Design the sliding tube of a drum stand's lift. Heights count from the centre of the jaws that grip it at the top of the fixed mast.

Lowered, its top end, which carries the drum cradle, is 138 mm up; it rises 508 mm. At full lift the centre of its lowest guides must still be 220 mm below the jaws, with 14 mm of tube beyond.

- Jaws: 29 mm bore, with keys front and back, 7.6 mm wide and 1.6 mm high.
- Guides: 6 mm pips, left and right, 14 and 202 mm from the lower end.
- Inside: an 18 mm gas spring, held by a 4 mm cross pin, left to right, 591 mm from the lower end.
- Cradle: a 24.4 mm spigot with 18 mm flats enters the top. A half sleeve hooks into dovetails front and back, and an M6 screw enters from the left, 14.5 mm below the top.

Loads are 450 N down and 25 N m of bending at the jaws. 2,000 a year, for outdoor use.

The heights settle the length: 138 + 508 + 220 + 14 = 880 mm.

The keys and the sleeve both want dovetail grooves, so I put four in the outside, at 90°. One section then serves every side, and the tube cannot turn in its jaws. It is extruded in 6061-T6, sawn, drilled in a jig and anodised.

Each groove is 3 mm deep and 10.6 mm wide at its floor, with 55° flanks. The bore is 25.2 mm in the corners, which lets the spigot in with 0.4 mm a side. Flats behind the grooves are 19.6 mm apart, so the 18 mm spring passes, and they leave floors 1.7 mm thick.

I estimate a section modulus of about 900 mm³, so 25 N m gives 28 MPa, far below yield. The walls are thin because extrusion allows it, not because the load asks for more.

The pips get 6.2 mm holes and the spring's pin a 4 mm press fit, through both walls. The cradle's screw gets a 7 mm hole in the left wall only.

The part in FreeCAD (millimetres):

```python
"""Inner tube. The solid's z counts up from its lower end, and x points right.
END_CAP_TOP and the names that end in _Z are heights above the ground with the lift lowered."""

from math import hypot, radians, tan
import FreeCAD as App
import Part
from FreeCAD import Vector

PIVOT_D = 6.2
CROSS_PIN_D = 4
EDGE = 0.5
TUBE_D = 29
FLOOR = 11.5
GROOVE = 10.6
PLAY = 0.2
BORE = 25.2
FLATS = 19.6
LANDS = 10
FLUTES = 3
FLUTE_STEP = 15
DOVETAIL = 55
LIP_R = 0.4
HOOK_R = 0.3
FLAT_SLOPE = 25
FLUTE_R = 1.2
FINE_FLUTE = 0.3
CLAMP_Z = 799
SEAM_Z = 976
CLAMP_SEAT = 18
INNER_L = 880
INNER_Z = SEAM_Z - INNER_L
LIFT = 508
GAS_L = 565
ROD_OUT = 11
BUFFER_T = 4
CAP_PIN = 19
JAW_RIBS = 7
SHOE_RIBS = 4
RIB_STEP = 6.6
RIB_T = 2
PIP_AT = 14
END_CAP_TOP = INNER_Z - BUFFER_T
GAS_Z = END_CAP_TOP + ROD_OUT
TOP_CAP_Z = GAS_Z + GAS_L
TOP_PIN_Z = TOP_CAP_Z + CAP_PIN
CLAMP_L = 62
LIP_H = 2
JAW_Z = CLAMP_Z + (CLAMP_SEAT + CLAMP_L - LIP_H) / 2
SHOES_Z = (INNER_Z + PIP_AT, JAW_Z - (JAW_RIBS + SHOE_RIBS - 2) * RIB_STEP / 2 - RIB_T - LIFT)  # the upper pair meets the jaws at full lift
SLEEVE_SCREW = 14.5
LATCH_D = 7
OVERCUT = 1

X = Vector(1, 0, 0)
Z = Vector(0, 0, 1)


def trapezoid(x, inner, outer, depth):
    """A symmetric trapezoid along x, from its inner width to its outer width."""
    return Part.Face(Part.makePolygon([
        Vector(x, -inner / 2, 0),
        Vector(x + depth, -outer / 2, 0),
        Vector(x + depth, outer / 2, 0),
        Vector(x, inner / 2, 0),
        Vector(x, -inner / 2, 0),
    ]))


def four_around(shape, start=0):
    return [shape.rotated(Vector(0, 0, 0), Z, start + 90 * i) for i in range(4)]


def long_edges(shape):
    return [e for e in shape.Edges if e.BoundBox.ZLength > INNER_L / 2]


def from_axis(edge):
    center = edge.CenterOfMass
    return hypot(center.x, center.y)


# outside with four dovetail grooves
groove_depth = TUBE_D / 2 - FLOOR + OVERCUT
groove = trapezoid(
    FLOOR, GROOVE, GROOVE - 2 * groove_depth / tan(radians(DOVETAIL)), groove_depth
).extrude(Z * INNER_L)
piece = Part.makeCylinder(TUBE_D / 2, INNER_L).cut(four_around(groove))
piece = piece.makeFillet(HOOK_R + PLAY, [e for e in long_edges(piece) if from_axis(e) < TUBE_D / 2 - 0.01])
piece = piece.makeFillet(LIP_R, [e for e in long_edges(piece) if from_axis(e) > TUBE_D / 2 - 0.01])

# fine flutes on the diagonals
flute = Part.makeCylinder(FLUTE_R, INNER_L, Vector(TUBE_D / 2 + FLUTE_R - FINE_FLUTE, 0, 0))
for k in range(FLUTES):
    piece = piece.cut(four_around(flute, 45 + (k - (FLUTES - 1) / 2) * FLUTE_STEP))

# bore with four flats
flat_depth = (BORE - FLATS) / 2 + OVERCUT
flat = trapezoid(
    FLATS / 2, LANDS, LANDS + 2 * flat_depth / tan(radians(FLAT_SLOPE)), flat_depth
).extrude(Z * INNER_L)
bore = Part.makeCylinder(BORE / 2, INNER_L).cut(four_around(flat))
bore = bore.makeFillet(EDGE, long_edges(bore))
piece = piece.cut(bore)

# cross holes along x
top_pin = Part.makeCylinder(CROSS_PIN_D / 2, 2 * TUBE_D, Vector(-TUBE_D, 0, TOP_PIN_Z - INNER_Z), X)
latch = Part.makeCylinder(LATCH_D / 2, TUBE_D, Vector(-TUBE_D, 0, INNER_L - SLEEVE_SCREW), X)
piece = piece.cut(top_pin).cut(latch)
for z in SHOES_Z:
    pivot = Part.makeCylinder(PIVOT_D / 2, 2 * TUBE_D, Vector(-TUBE_D, 0, z - INNER_Z), X)
    piece = piece.cut(pivot)

result = piece
Part.show(result)
```
